When its catch lets go, the locking lever of a server's drive tray should swing out by itself, so that anyone sees that the tray is unlocked. This spring moves it. Sizes are in mm from the axis of the lever's upright 4 mm pin, x forward and y right, with the lever shut.
- It sits round the pin.
- One end rests on the fixed front piece at x −5.2, y 12.4.
- The other pushes forward on the lever's back at x 10.2, y 21.3, and 4.17 higher.
- A lug of the lever lies 0.4 below the centre of the lower end.
- The lever opens by 60°. At 30° the spring still gives at least 8 N·mm, and it never goes slack.
- Indoor air; 200,000 a year.

A torsion spring fits round the pin and needs no other anchorage than its two legs. It is coiled from 0.6 mm stainless spring wire, 302.

The mean diameter is 5 mm, so the coil is 4.4 mm inside with the lever shut. That is when it is wound tightest, and 0.4 mm is still free on the pin. The two straight legs leave the coil toward their given rests. Between them lie 6.4 turns at a pitch of 0.65 mm, which make up the 4.17 mm of height and leave a small gap between turns.

The legs are 13.2 and 23.5 mm long and bend too, which counts as (13.2 + 23.5) / (3π × 5), about 0.8 of a turn more. Its rate is 190,000 × 0.6⁴ / (64 × 5 × 7.2), about 10.7 N·mm per radian. It is wound by 85° when shut, which gives 16 N·mm. At 30° open about 10.3 N·mm remain, and at 60° about 4.7 N·mm, so it always pushes.

The model, in FreeCAD:

```python
"""Lever spring, drawn as it sits with the lever shut, wound by 85 degrees; it is not the shape to coil."""

import math

import FreeCAD as App
import Part
from FreeCAD import Vector

WALL = 1.8
RIB = 1.4
SPRING_RIB_Y = -36
PIVOT = Vector(10.5, -46, 0)
LEAN = 3.4
FACE = 11
SKIN = FACE - WALL
WIRE = 0.6
WIND_R = 2.5
WIND_PITCH = 0.65
WIND_TURNS = 6
LEG_ANGLES = (-78, 70.5)
LEG_SEAT = 1
WIND_ANGLE = 360 * WIND_TURNS + LEG_ANGLES[1] - LEG_ANGLES[0]
WIND_H = WIND_PITCH * WIND_ANGLE / 360


def heading(angle):
    """Unit vector in plan at an angle from +x."""
    return Vector(math.cos(math.radians(angle)), math.sin(math.radians(angle)), 0)


def spring_legs():
    """The torsion spring in plan, about the pivot: tip on the fixed front piece, both ends of the coil, tip on the lever."""
    into, out, normal = (heading(angle) for angle in (*LEG_ANGLES, -LEAN))
    start, end = (heading(angle - 90) * WIND_R for angle in LEG_ANGLES)
    back = (SPRING_RIB_Y + RIB + LEG_SEAT - PIVOT.y - start.y) / into.y
    reach = (SKIN - WIRE / 2 * out.cross(normal).Length - end.dot(normal)) / out.dot(normal)
    return start + into * back, start, end, end + out * reach


first, start, end, last = spring_legs()
rise = Vector(0, 0, WIND_H)
coil = Part.makeHelix(WIND_PITCH, WIND_H, WIND_R)
coil.rotate(Vector(0, 0, 0), Vector(0, 0, 1), LEG_ANGLES[0] - 90)
tangent = heading(LEG_ANGLES[0]) * (2 * math.pi * WIND_R) + Vector(0, 0, WIND_PITCH)
profile = Part.Wire(Part.makeCircle(WIRE / 2, start, tangent))
spring = Part.Wire(coil.Edges).makePipeShell([profile], True, True)
for root, tip in ((start, first), (end + rise, last + rise)):
    leg = Part.makeCylinder(WIRE / 2 - 0.01, (tip - root).Length + 0.1, tip, root - tip)
    spring = spring.fuse(leg)

result = spring
Part.show(result)
```
